This shaft carries one wheel of a 1.25 t robot and drives it from a gear reducer. Distances run from the outer bearing's wheel-side face; plus is toward the wheel.
- Two tapered roller bearings, 50 mm bore and 20 mm wide, back to back, at -20 to 0 and -120 to -100. Their preload is set by an M50 x 1.5 nut behind the inner one.
- Reducer: hollow spline JIS D 2001, 45 x 16 x 2.5, from -199 to -161, closed at -199.
- Cassette shaft seal for 60 mm, its lips running on a sleeve of its own, from +1 to +13, pushed on last from the wheel's end.
- Hub: 1:10 taper, 52 mm at +19, ending at +73, with a 14 x 9 x 45 key. An M16 bolt draws it up with 90 kN.
- Torque: 900 N m peak.
- At the tread, +175 and 365 mm radius: 3.1 kN upward and 2.7 kN sideways.
- Mud and water outside the seal; 2,400 a year.

Bending peaks at the outer bearing's shoulder: 3.1 kN x 0.175 m + 2.7 kN x 0.365 m = 1.53 kN m, or 125 MPa in 50 mm. Torsion peaks in the 37.5 mm neck behind the spline, where the hob runs out: 87 MPa at 900 N m. Tempered 42CrMo4 bears both without later hardening, but only with a fillet at the shoulder. With the 0.1 mm radius that a tool leaves in a plain corner, the bending stress would rise 3.8 times to 470 MPa, over the 340 MPa or so that this steel bears for long in a turning shaft, and a crack could start. The corner therefore has a 0.8 mm fillet, which clears the bearing's 1 mm corner: the factor falls to 2.4 and the peak to 300 MPa.

The shaft is turned from bar, hobbed, milled for the key and ground between centres. A plain end and the bare edge of a thread would give the centres no true seat, so the splined end has a 60 degree centre hole 8.5 mm wide, and the mouth of the M16 hole a 60 degree countersink 20 mm wide, which leaves nearly 29 mm of full thread. The outer bearing's seat is 50.03 mm, a press fit against the 60 mm shoulder. The inner seat is 49.99 mm, so the nut can slide that cone to set the preload.

The 60 mm seal seat falls to the taper over a 30 degree cone, which leads the seal on without cutting its bore. The shaft ends 2 mm inside the hub, so the bolt's washer pulls on the hub and never bottoms on the shaft.

The part in CadQuery (millimetres):

```python
"""Axle. Z runs from the splined end toward the wheel; the outer bearing's wheel-side face is at Z = 197.

Names in _X and the key's place count from the robot's middle, where that face is at 392.
"""

import math
import cadquery as cq


def cos(degrees):
    return math.cos(math.radians(degrees))


def tan(degrees):
    return math.tan(math.radians(degrees))


BEARING_BORE = 50
BEARING_W = 20
INNER_BEARING_X, OUTER_BEARING_X = 272, 372
CONE_SEAT_D = 50.03
SLIDING_SEAT_D = 49.99
KEY_GRIP = 0.02
SEAL_BORE = 60
SEAL_LEAD = 7
AXLE_X, AXLE_L, THREAD_X = 195, 268, 257
SPLINE_D, SPLINE_MODULE, SPLINE_TEETH, SPLINE_ANGLE, SPLINE_SHIFT, SPLINE_PLAY, SPLINE_L = 45, 2.5, 16, 20, 0.8, 0.05, 36  # JIS D 2001, 45 x 16 x 2.5
SPLINE_TIP = SPLINE_D - 0.2 * SPLINE_MODULE
SPLINE_ROOT = SPLINE_MODULE * (SPLINE_TEETH + 2 * SPLINE_SHIFT - 2.5)  # as deep as a gear hob cuts
RUNOUT_D, RUNOUT_R = 37.5, 3  # the hob runs out in this neck
TAPER_D = 52
TAPER_X = 411
TAPER = 10
RELIEF_D = 47.7
RELIEF_W = 4
KEY_WIDTH, KEY_HEIGHT, KEY_LENGTH, KEY_FLOOR, KEY_AT = 14, 9, 45, 19.5, 438  # DIN 6885 A; floor: of its seat, from the axis
AXLE_TAP, AXLE_DRILL = 34, 42
SHOULDER_R = 0.8  # clears the outer bearing's 1 mm corner
CENTRE_D, PILOT_D, PILOT_L, MOUTH_D = 8.5, 4, 8, 20  # centre hole in the splined end; countersink of the M16 hole


def turned(profile):
    """A solid of revolution about Z from (diameter, z) points."""
    return cq.Workplane("XZ").polyline([(d / 2, z) for d, z in profile]).close().revolve(360, (0, 0, 0), (0, 1, 0))


def taper_at(x):
    """The axle's diameter under the hub."""
    return TAPER_D - (x - TAPER_X) / TAPER


def blind_hole(diameter, depth, core, drilled):
    """A tapped or reamed hole along +Z from z = 0, with the drill's point under it."""
    return turned([(0, 0), (diameter, 0), (diameter, depth), (core, depth), (core, drilled), (0, drilled + core / 2 / tan(70))])


def centre_seat(width):
    """A 60 degree cone along +Z from z = 0, that wide at its mouth."""
    return turned([(0, 0), (width, 0), (0, width / 2 / tan(30))])


COLLAR_X = OUTER_BEARING_X + BEARING_W
RELIEF_X = INNER_BEARING_X + 1 - RELIEF_W
AXLE_DRIVE_END = [(d, x - AXLE_X) for d, x in (
    (SPLINE_TIP - 4, AXLE_X), (SPLINE_TIP, AXLE_X + 2), (SPLINE_TIP, THREAD_X), (RELIEF_D, THREAD_X), (BEARING_BORE, THREAD_X + 1),
    (BEARING_BORE, RELIEF_X), (SLIDING_SEAT_D, RELIEF_X + RELIEF_W), (SLIDING_SEAT_D, OUTER_BEARING_X - 1), (CONE_SEAT_D, OUTER_BEARING_X),
    (CONE_SEAT_D, COLLAR_X), (SEAL_BORE, COLLAR_X))]
AXLE_END = AXLE_X + AXLE_L
AXLE_HUB_END = [(d, x - AXLE_X) for d, x in (
    (SEAL_BORE, TAPER_X - SEAL_LEAD), (TAPER_D, TAPER_X), (taper_at(AXLE_END - 1), AXLE_END - 1), (taper_at(AXLE_END) - 2, AXLE_END))]
RUNOUT_L = THREAD_X - AXLE_X - SPLINE_L


def spline(root, tip, play):
    """The section of an involute spline between those diameters, with a tooth toward +X."""
    pitch_d = SPLINE_MODULE * SPLINE_TEETH
    thickness = SPLINE_MODULE * (math.pi / 2 + 2 * SPLINE_SHIFT * tan(SPLINE_ANGLE)) - play
    middle = (root + tip) / 2
    step = 2 * math.pi / SPLINE_TEETH

    def involute(d):
        angle = math.acos(pitch_d * cos(SPLINE_ANGLE) / d)
        return math.tan(angle) - angle

    def point(d, turn):
        return d / 2 * math.cos(turn), d / 2 * math.sin(turn)

    def flank(d, side, tooth):
        return point(d, tooth * step + side * (thickness / pitch_d + involute(pitch_d) - involute(d)))

    section = cq.Workplane("XY").moveTo(*flank(root, -1, 0))
    for k in range(SPLINE_TEETH):
        section = (
            section
            .threePointArc(flank(middle, -1, k), flank(tip, -1, k))
            .threePointArc(point(tip, k * step), flank(tip, 1, k))
            .threePointArc(flank(middle, 1, k), flank(root, 1, k))
            .threePointArc(point(root, (k + 0.5) * step), flank(root, -1, k + 1))
        )
    return section.close()


# the corner between the outer bearing's seat and the 60 mm shoulder is rounded
part = (
    turned([(0, 0), *AXLE_DRIVE_END, *AXLE_HUB_END, (0, AXLE_L)])
    .edges("%CIRCLE")
    .filter(lambda e: abs(e.radius() - CONE_SEAT_D / 2) < 1e-3)
    .edges(">Z")
    .fillet(SHOULDER_R)
)

relief = cq.Workplane("XY", origin=(0, 0, RELIEF_X - AXLE_X)).circle(SEAL_BORE).circle(RELIEF_D / 2).extrude(RELIEF_W)
part = part.cut(relief)

neck = (
    cq.Sketch()
    .push([(RUNOUT_D / 2 + SPLINE_D / 2, SPLINE_L + RUNOUT_L / 2)])
    .rect(SPLINE_D, RUNOUT_L)
    .reset()
    .vertices()
    .fillet(RUNOUT_R)
)
part = part.cut(cq.Workplane("XZ").placeSketch(neck).revolve(360, (0, 0, 0), (0, 1, 0)))

hobbed_l = SPLINE_L + RUNOUT_L / 2
gaps = (
    cq.Workplane("XY")
    .circle(SEAL_BORE)
    .extrude(hobbed_l)
    .cut(spline(SPLINE_ROOT, SPLINE_D, SPLINE_PLAY).extrude(hobbed_l))
)
part = part.cut(gaps)

key_seat = (
    cq.Workplane(cq.Plane(origin=(KEY_FLOOR, 0, KEY_AT - AXLE_X), xDir=(0, 0, 1), normal=(1, 0, 0)))
    .slot2D(KEY_LENGTH, KEY_WIDTH - KEY_GRIP)
    .extrude(KEY_HEIGHT)
)
part = part.cut(key_seat)

for hole in (blind_hole(16, AXLE_TAP, 14, AXLE_DRILL), centre_seat(MOUTH_D)):
    part = part.cut(hole.rotate((0, 0, 0), (1, 0, 0), 180).translate((0, 0, AXLE_L)))

part = part.cut(centre_seat(CENTRE_D))
part = part.cut(cq.Workplane("XY").circle(PILOT_D / 2).extrude(PILOT_L))

result = part
```
